Two spring flaps of a port's cage hold a cable plug, and this part must lift both when a tab pulls it 2 mm back. In mm from the plug's middle (x), front shoulder (y, forward) and the underside of its part in the cage (z), the flaps drop behind shoulders at y 18.6 with edges at x ±8.9, slotted to y 21.5 at z 2.8 to 5.7, and need 0.6 of hold. The housing offers side tracks outside x ±8.45, z 1.4 to 7.1, deepening to x ±7.65 from y 7.1 to 18.6, with grooves at y 10.6 to 18 (x ±7.65 to 8.4) reaching z 0.75 and 7.75; stop notches at y -16.8 to -12.8, down to z -0.05; and a deck at z 10.7 behind y -31, where the tracks open up to it round a corner cut off by 1.1 mm. Springs 1.8 across at x ±6.8, z 4.5 push forward from y -13.05 with 5.2 N each at full travel, and the tab's arms, 2.2 wide and 18.6 overall, grip behind y -37.8 near z 9 with 90 N; 200,000 a year.

One bent strip can do all of this: two arms joined by a bridge over the deck. It is half-hard 304, 0.5 mm thick, from a progressive die, with 0.5 mm inside bends.

Each arm steps in 0.85 mm, so its face lies at x 8.25 and the flap has 0.65 mm of hold. A 30 degree ramp then brings it out to 9.1. Pulled back, that crest lifts the flap 0.2 mm past the shoulder's edge. Tongues above and below the arm's end run in the grooves and stop it springing outward.

Ears 2 mm long in the 4 mm notches set the travel. At 45 N each they bend to about 100 MPa, against a yield of 760. The pull enters some 8 mm higher, at the tails, and bends the whole strip too, so a pull test should confirm it. Lugs lanced from the arms take the springs: 5.2 N x 2.05 mm over 0.067 mm³ is 160 MPa.

The tails step in to lie inside the tab's arms, and three 1 mm holes in each let the tab's plastic lock through.

The model, in FreeCAD:

```python
"""Latch slider."""

import math
import FreeCAD as App
import Part
from FreeCAD import Vector

WIDTH = 18.35
REAR = -35
AXIS = 4.5
PLAY = 0.1
DECK = 10.7
RIB_END = -31
STRIP, BEND_R = 0.5, 0.5
ARM_X, ARM_Z, FINGER_Z = 8.85, (1.5, 7), (2.9, 5.6)  # ARM_X: the middle of the strip
ARM_END, FINGER_END, JOG_Y, RAMP_Y = 17.6, 21.2, 11.5, 18.7
JOG, JOG_ANGLE, RAMP_ANGLE = 0.85, 15, 30  # depth and slopes of the wedge
GUIDE_Y = 15.3
GUIDE_Z = (0.9, 7.6)
BRIDGE_Y, BRIDGE_TOP, ELBOW_R, NICK = RIB_END - 0.2, DECK + 2 * PLAY + STRIP, 1.8, 0.2
EAR_Y, EAR_Z = (-14.8, -12.8), 0.1  # the ear that stops the slider both ways
SLOT_Y, SLOT_H, LUG_Y, LUG_H = (-13.9, -9.6), 2.9, -12.8, 1.6
TAIL_Z, TAIL_Y, TAIL_ANGLE, TAIL_END = (7.3, 10.8), -35.9, 20, -47  # the tails step in to lie inside the tab's arms
KEY_YS, KEY_D, LUG_TIP = (-40, -42.5, -45), 1, 6.05
TAB_W = 18.6
TAIL_X = TAB_W / 2 - 0.7 - STRIP / 2


def run(angle, step=JOG):
    return step / math.tan(math.radians(angle))


ARM_PLAN = [(TAIL_X, TAIL_END), (TAIL_X, TAIL_Y - run(TAIL_ANGLE, ARM_X - TAIL_X)), (ARM_X, TAIL_Y),
            (ARM_X, JOG_Y), (ARM_X - JOG, JOG_Y + run(JOG_ANGLE)), (ARM_X - JOG, RAMP_Y), (ARM_X, RAMP_Y + run(RAMP_ANGLE)), (ARM_X, FINGER_END)]
KNEE = BRIDGE_TOP - STRIP - BEND_R
ARM_SIDE = [(REAR, KNEE), (REAR, KNEE - 0.4), (REAR - 0.8, KNEE - 0.4), (REAR - 2, TAIL_Z[1]), (TAIL_END, TAIL_Z[1]),
            (TAIL_END, TAIL_Z[0]), (REAR - 2.5, TAIL_Z[0]), (REAR, TAIL_Z[0] - 3.5), (REAR, ARM_Z[0]),
            (EAR_Y[0], ARM_Z[0]), (EAR_Y[0], EAR_Z), (EAR_Y[1], EAR_Z), (EAR_Y[1], ARM_Z[0]),
            (GUIDE_Y, ARM_Z[0]), (GUIDE_Y, GUIDE_Z[0]), (ARM_END, GUIDE_Z[0]), (ARM_END, FINGER_Z[0]), (FINGER_END, FINGER_Z[0]),
            (FINGER_END, FINGER_Z[1]), (ARM_END, FINGER_Z[1]), (ARM_END, GUIDE_Z[1]), (GUIDE_Y, GUIDE_Z[1]), (GUIDE_Y, ARM_Z[1]), (BRIDGE_Y, ARM_Z[1]), (BRIDGE_Y, KNEE)]


def strip(middle, length):
    """Bent strip along a middle line."""
    half = STRIP / 2
    points = [Vector(x, y, 0) for x, y in middle]
    runs = [(b - a).normalize() for a, b in zip(points, points[1:])]
    normals = [Vector(-d.y, d.x, 0) for d in runs]

    # each bend: its centre, signed middle radius, and normals at start, middle and end
    bends = []
    for p, m, n in zip(points[1:-1], normals, normals[1:]):
        b = (m + n).normalize()
        turn = math.copysign(BEND_R + half, m.cross(n).z)
        bends.append((p + b * (turn / b.dot(n)), turn, m, b, n))

    # up the left side of the middle line, back down the right
    start = points[0] + normals[0] * half
    pen = start
    edges = []
    for c, turn, m, b, n in bends:
        r = turn - half
        p, q = c - m * r, c - n * r
        edges += [Part.LineSegment(pen, p).toShape(), Part.Arc(p, c - b * r, q).toShape()]
        pen = q
    for p in (points[-1] + normals[-1] * half, points[-1] - normals[-1] * half):
        edges.append(Part.LineSegment(pen, p).toShape())
        pen = p
    for c, turn, m, b, n in reversed(bends):
        r = turn + half
        p, q = c - n * r, c - m * r
        edges += [Part.LineSegment(pen, p).toShape(), Part.Arc(p, c - b * r, q).toShape()]
        pen = q
    end = points[0] - normals[0] * half
    edges += [Part.LineSegment(pen, end).toShape(), Part.LineSegment(end, start).toShape()]
    return Part.Face(Part.Wire(edges)).extrude(Vector(0, 0, length))


def edges_along_x(shape):
    return [e for e in shape.Edges if abs(e.tangentAt(e.FirstParameter).x) > 0.99]


def is_nicked(edge):
    """Corners of the side view with a small radius: all but the elbow, the knee and the relief behind the knee."""
    c = edge.CenterOfMass
    return abs(c.y - BRIDGE_Y) > 0.1 and (c.z < KNEE - 0.5 or c.y < REAR - 1)


def make_latch_slider():
    outline = Part.makePolygon([Vector(0, y, z) for y, z in ARM_SIDE + ARM_SIDE[:1]])
    side = Part.Face(outline).extrude(Vector(WIDTH, 0, 0))
    side = side.makeFillet(NICK, [e for e in edges_along_x(side) if is_nicked(e)])
    corner = Vector(WIDTH / 2, BRIDGE_Y, ARM_Z[1])
    elbow = min(edges_along_x(side), key=lambda e: e.CenterOfMass.distanceToPoint(corner))
    side = side.makeFillet(ELBOW_R, [elbow])

    slot = Part.makeBox(WIDTH, SLOT_Y[1] - SLOT_Y[0], SLOT_H, Vector(0, SLOT_Y[0], AXIS - SLOT_H / 2))
    slot = slot.makeFillet(STRIP / 2, edges_along_x(slot))
    keys = [
        Part.makeCylinder(KEY_D / 2, WIDTH, Vector(0, y, sum(TAIL_Z) / 2), Vector(1, 0, 0))
        for y in KEY_YS
    ]
    arm = side.cut([slot] + keys).common(strip(ARM_PLAN, BRIDGE_TOP))

    lug = strip([(ARM_X, SLOT_Y[0]), (ARM_X, LUG_Y), (LUG_TIP, LUG_Y)], LUG_H)
    lug = lug.translated(Vector(0, 0, AXIS - LUG_H / 2))

    bridge = strip(
        [(ARM_X, KNEE - PLAY), (ARM_X, BRIDGE_TOP - STRIP / 2), (0, BRIDGE_TOP - STRIP / 2)],
        BRIDGE_Y - REAR,
    )
    bridge = bridge.rotated(Vector(0, 0, 0), Vector(1, 0, 0), 90).translated(Vector(0, BRIDGE_Y, 0))

    half = arm.fuse([lug, bridge]).removeSplitter()
    return half.fuse(half.mirror(Vector(0, 0, 0), Vector(1, 0, 0))).removeSplitter()


result = make_latch_slider()
Part.show(result)
```
